- Top, left side and adjoining front frame of a vacuum oven's cabinet; a separate right side and control panel complete it.
- Datum: chamber axis at the cabinet's front; x right, y back, z up. Base at z -282, back panel at y 592.
- M4 screws hold it to both: through the base at x -207, y 80, 220, 360 and 500; through the back panel at x -207, z -200, -10 and 180, and at x 0, z 207.
- Door 333 mm square; chamber 314 mm square, its rim at y 24.
- Chamber collar, about 200 °C, face at y 35.9: M4 threads 168.5 mm left of and above the axis, at 0 and ±120 along each side. 5 mm of insulation lies in front.
- M8 hinge bolts at x -196, z ±93 clamp through the skin to the chamber.
- Ports, 19 mm: x -212, y 314, z 4; and z 212, x 0, y 87. Thermometer tube, 12.7 mm: x 0, y 516.
- It is lowered over the chamber, whose hoops reach 195 mm from the axis and whose collar reaches x -209 at y 36 to 42. The supports and the insulation pan under the chamber reach x -198.
- Welding and heat shift the chamber by 1.5 mm.
- 400 a year.

The chamber carries the hinge, so the shell only has to cover and guard it. Steel sheet of 0.91 mm, laser-cut, folded, welded and powder coated, does that.

With sides 498 mm deep on a top 432 mm wide, the first side would strike the brake's ram as the second was folded. The right side is therefore separate. Behind the recess, the top turns down 16 mm to meet it, which puts the seam on a flat face instead of the corner.

The door's recess is 352 mm square, 9.5 mm wider than the door all round. Its lip lies 6 mm behind the chamber's rim and leaves 5 mm round the hot wall. Lip holes of 7 mm for M4 and hinge holes of 12 mm for M8 absorb the chamber's shift.

The bottom flange has to pass the chamber on the way down. It ends 200 mm from the axis, 5 mm outside the hoops and 2 mm outside the supports and the pan, which are the tightest place. It starts at y 50, behind the collar, and has a 40 mm gap for the side port.

The part in CadQuery (millimetres):

```python
"""Shell. Top and left side with their part of the front frame, welded at the mitre."""

import cadquery as cq

SKIN, SKIN_R = 0.91, 0.91  # 20 gauge sheet and its inside bend radius
FLOAT = {4: 7, 5: 8.5, 6: 10, 8: 12}  # where the cabinet is screwed to the chamber: room for welding errors and growth with heat
WELD_NUT_HOLE = 6
CAB_W, CAB_D, CAB_H = 432, 592, 498
OPENING, RECESS, LIP = 352, 30, 14  # the door's recess and the lip at its bottom
SEAM = 0.2  # gap at welded mitres
CORNER_WELD, CORNER_TAB = 33, 0.7  # the top corners are welded, not bent, beside the recess
FLANGE = 16  # rear and bottom flanges
SOLE_Y = ((50, 294), (334, CAB_D - 20))  # ends of the bottom flanges: the valves' ports pass between them
RELIEF = 1.5
FLANGE_X = CAB_W / 2 - 9
LIP_SCREW, LIP_SCREW_PITCH = 168.5, 120
LIP_ROW = (-LIP_SCREW_PITCH, 0, LIP_SCREW_PITCH)
SHELL_LIP_HOLES = [(s * LIP_SCREW, v) for s in (-1, 1) for v in LIP_ROW] + [(u, LIP_SCREW) for u in LIP_ROW]
SOLE_HOLES = [(s * FLANGE_X, y) for s in (-1, 1) for y in (80, 220, 360, 500)]
REAR_HOLES = [(s * FLANGE_X, v) for s in (-1, 1) for v in (-200, -10, 180)] + [(0, FLANGE_X)]
SHELL_PORT_D, SHELL_WELL_D = 26, 20  # the hot chamber moves its well 1.5 to the back
STILE_X = (CAB_W + OPENING) / 4
VALVE_Y, VALVE_UP = 314, 4
GAUGE_Y = 87
WELL_Y = 516
HINGE_X = -STILE_X
BRACKET_BOLT_UP = (-93, 93)
CLEVIS_SCREW_X = 11
SIDES = (-1, 1)


def folded(points, thick, radius):
    """Section of bent stock: one face runs through the points, and the metal lies to its left."""
    path = [cq.Vector(*p) for p in points]
    left = [cq.Vector(0, 0, 1).cross((b - a).normalized()) for a, b in zip(path, path[1:])]
    mitres = [left[0], *((a + b) * (1 / (1 + a.dot(b))) for a, b in zip(left, left[1:])), left[-1]]
    back = [p + m * thick for p, m in zip(path, mitres)]
    outline = [(p.x, p.y) for p in path + back[::-1]]
    section = cq.Sketch().polygon(outline + outline[:1])
    for p, q, a, b in zip(path[1:], back[1:], left, left[1:]):
        outer, inner = (p, q) if a.cross(b).z > 0 else (q, p)
        for corner, r in ((outer, radius + thick), (inner, radius)):
            section = section.reset().vertices(cq.NearestToPointSelector(corner.toTuple())).fillet(r)
    return section.reset()


SHELL_HALF, SHELL_BEND = CAB_W / 2, SKIN + SKIN_R
SHELL_FLAT, SHELL_BOTTOM = SHELL_HALF - SHELL_BEND, SHELL_HALF - CAB_H
CORNER_L = CAB_D - SHELL_BEND - RELIEF - CORNER_WELD


def shell_section():
    """Lip, recess, front frame, wall and rear flange."""
    w, o = SHELL_HALF, OPENING / 2
    return folded([(o - LIP, RECESS), (o, RECESS), (o, 0), (w, 0), (w, CAB_D), (w - FLANGE, CAB_D)], SKIN, SKIN_R)


def shell_side():
    w, o, bend, flat, bottom = SHELL_HALF, OPENING / 2, SHELL_BEND, SHELL_FLAT, SHELL_BOTTOM
    side = cq.Workplane("XY", origin=(0, 0, bottom)).placeSketch(shell_section()).extrude(CAB_H)
    side = side.intersect(
        cq.Workplane("XZ")
        .polyline([(SEAM, 0), (SEAM, bottom), (w, bottom), (w, flat), (flat + SEAM, flat)])
        .close()
        .extrude(-CAB_D)
    )
    side = side.union(  # edge of the corner weld
        cq.Workplane("XZ", origin=(0, bend, 0))
        .center(w - SKIN / 2, flat)
        .rect(SKIN, 2 * CORNER_TAB)
        .extrude(bend + RELIEF - CORNER_WELD)
    )
    sole = folded([(w - FLANGE, bottom), (w, bottom), (w, bottom + 2 * bend)], SKIN, SKIN_R)
    for start, end in SOLE_Y:
        side = side.cut(
            cq.Workplane("XY", origin=(w, (start + end) / 2, bottom))
            .box(2 * bend, end - start + 2 * RELIEF, bend + 1, centered=(True, True, False))
        )
        side = side.union(cq.Workplane("XZ", origin=(0, start, 0)).placeSketch(sole).extrude(start - end))
    return side.cut(  # the lip ends in a mitre at the sill
        cq.Workplane("XZ", origin=(0, RECESS - SKIN_R, 0))
        .polyline([(SEAM, 0), (SEAM, bottom), (o + bend, bottom), (o + bend, SEAM - o), (o, SEAM - o)])
        .close()
        .extrude(-LIP)
    )


def holes(plane, origin, points, diameter):
    """Cutters through one sheet, from the workplane down."""
    return cq.Workplane(plane, origin=origin).pushPoints(points).circle(diameter / 2).extrude(-SKIN)


w, o, bend, flat = SHELL_HALF, OPENING / 2, SHELL_BEND, SHELL_FLAT
shell = cq.Workplane("ZY", origin=(w, 0, 0)).placeSketch(shell_section()).extrude(CAB_W)
shell = shell.intersect(
    cq.Workplane("XZ")
    .polyline([(0, SEAM), (flat, flat + SEAM), (flat, w), (-flat, w), (-flat, flat + SEAM)])
    .close()
    .extrude(-CAB_D)
)
shell = shell.union(  # edges of the corner welds
    cq.Workplane("XZ", origin=(0, bend, 0))
    .pushPoints([(s * flat, w - SKIN / 2) for s in SIDES])
    .rect(2 * CORNER_TAB, SKIN)
    .extrude(bend + RELIEF - CORNER_WELD)
)
corners = folded([(w, w - FLANGE), (w, w), (-w, w), (-w, w - FLANGE)], SKIN, SKIN_R)
shell = shell.union(cq.Workplane("XZ", origin=(0, CORNER_WELD, 0)).placeSketch(corners).extrude(-CORNER_L))
shell = shell.union(shell_side().mirror("YZ"))

shell = shell.cut(  # the recess's walls end square
    cq.Workplane("XZ", origin=(0, SKIN, 0))
    .pushPoints([(s * (o + SKIN - SEAM), o + SKIN - SEAM) for s in SIDES])
    .rect(2 * SKIN, 2 * SKIN)
    .extrude(-RECESS)
)
shell = (
    shell.cut(holes("XZ", (0, RECESS, 0), SHELL_LIP_HOLES, FLOAT[4]))
    .cut(holes("XZ", (0, 0, 0), [(HINGE_X, up) for up in BRACKET_BOLT_UP], FLOAT[8]))
    .cut(holes("XZ", (0, 0, 0), [(STILE_X + s * CLEVIS_SCREW_X, 0) for s in SIDES], FLOAT[5]))
    .cut(holes("XZ", (0, CAB_D - SKIN, 0), REAR_HOLES, WELD_NUT_HOLE))
    .cut(holes("XY", (0, 0, w), [(0, GAUGE_Y)], SHELL_PORT_D))
    .cut(holes("XY", (0, 0, w), [(0, WELL_Y)], SHELL_WELL_D))
    .cut(holes("XY", (0, 0, SHELL_BOTTOM + SKIN), SOLE_HOLES, WELD_NUT_HOLE))
    .cut(holes("YZ", (w, 0, 0), [(VALVE_Y, VALVE_UP)], SHELL_PORT_D))
    .cut(holes("YZ", (SKIN - w, 0, 0), [(VALVE_Y, VALVE_UP)], SHELL_PORT_D))
)

result = shell
```
